- Hand crank for the tilt drive of a machine-mounted rotary table.
- Datum: outer face of the shaft bearing's inner ring; distances run outward along the shaft.
- Shaft: 11.98 mm diameter up to 29 mm, with a 4 × 4 × 20 mm key, then an M10 thread to 43 mm.
- The ring is 18.4 mm across outside and lies 4 mm inside the mouth of a 32 mm bore. A fixed circlip around it stands 1.2 mm proud and leaves a 27 mm opening.
- A bought revolving grip, 16 mm thick and 50 mm long with an M6 stud 10 mm long, is to be carried.
- The drive needs 1.0 N m at the shaft; the hand should give no more than 50 N.
- The machine's table lies 88 mm below the shaft.
- Coolant, oily hands. 600 a year.

With the grip at 55 mm radius, 1.0 N m takes 18 N, well under 50 N. The wheel is 125 mm across, so it clears the machine table by about 25 mm, which is tight for the fingers on the grip.

I cast it in grey iron, turn it, broach the keyway through and paint it black. The rim is 12 mm thick, enough for the grip's 10 mm stud. Inside it the face is dished 6 mm deep, which saves iron and partly sinks the washer and nut.

The hub is 30 mm across and flares into the web. Its inner end carries a nose 18.4 mm across and 2 mm long. The nose presses on the bearing's inner ring alone and holds the hub 0.8 mm clear of the circlip; the hub itself turns inside the 32 mm bore with 1 mm all round. From nose to dish floor is 30 mm, so the nut clamps the wheel before the shaft's shoulder is reached.

CAD program (OpenSCAD, mm):

```openscad
// Tilt handwheel.

$fn = 192;

EDGE = 0.5;
KEY = [4, 1.8];  // DIN 6885: width, depth in the hub
INPUT_SEAT = 12;
BEARING_INNER = 18.4;
CRANK_D = 125;
CRANK_HUB = 30;
CRANK_L = 36;
CRANK_RIM = 12;
CRANK_RADIUS = 55;
CRANK_DISH_D = 94;
CRANK_DISH = 6;

CRANK_BACK = CRANK_L - CRANK_RIM;
CRANK_FLOOR = CRANK_L - CRANK_DISH;
SHOULDER = 2;      // height of the seat against the bearing's inner ring
FLARE = 6;         // from the hub into the disc
RIM_EDGE = 1.5;
HANDLE_HOLE = 6;
eps = 0.01;

// A plain hole down from the current location.
module hole(d, depth) {
    translate([0, 0, -depth - eps])
        cylinder(d = d, h = depth + 2 * eps);
}

module keyway(bore, key) {
    translate([0, -key[0] / 2, -eps])
        cube([bore / 2 + key[1], key[0], CRANK_L + 2 * eps]);
}

// The outlines (r, z): up the outside, then down the dish and the bore.
CRANK = [
    [BEARING_INNER / 2, 0],
    [BEARING_INNER / 2, SHOULDER],
    [CRANK_HUB / 2 - EDGE, SHOULDER],
    [CRANK_HUB / 2, SHOULDER + EDGE],
    [CRANK_HUB / 2, CRANK_BACK - FLARE - EDGE],
    [CRANK_HUB / 2 + FLARE, CRANK_BACK],
    [CRANK_D / 2 - RIM_EDGE, CRANK_BACK],
    [CRANK_D / 2, CRANK_BACK + RIM_EDGE],
    [CRANK_D / 2, CRANK_L - RIM_EDGE],
    [CRANK_D / 2 - RIM_EDGE, CRANK_L]
];
CRANK_BORE = [
    [CRANK_DISH_D / 2, CRANK_L],
    [CRANK_DISH_D / 2 - CRANK_DISH, CRANK_FLOOR],
    [INPUT_SEAT / 2 + EDGE, CRANK_FLOOR],
    [INPUT_SEAT / 2, CRANK_FLOOR - EDGE],
    [INPUT_SEAT / 2, EDGE],
    [INPUT_SEAT / 2 + EDGE, 0]
];

module wheel() {
    difference() {
        rotate_extrude()
            polygon(concat(CRANK, CRANK_BORE));
        keyway(INPUT_SEAT, KEY);
        translate([0, CRANK_RADIUS, CRANK_L])
            hole(HANDLE_HOLE, CRANK_RIM);
    }
}

wheel();
```
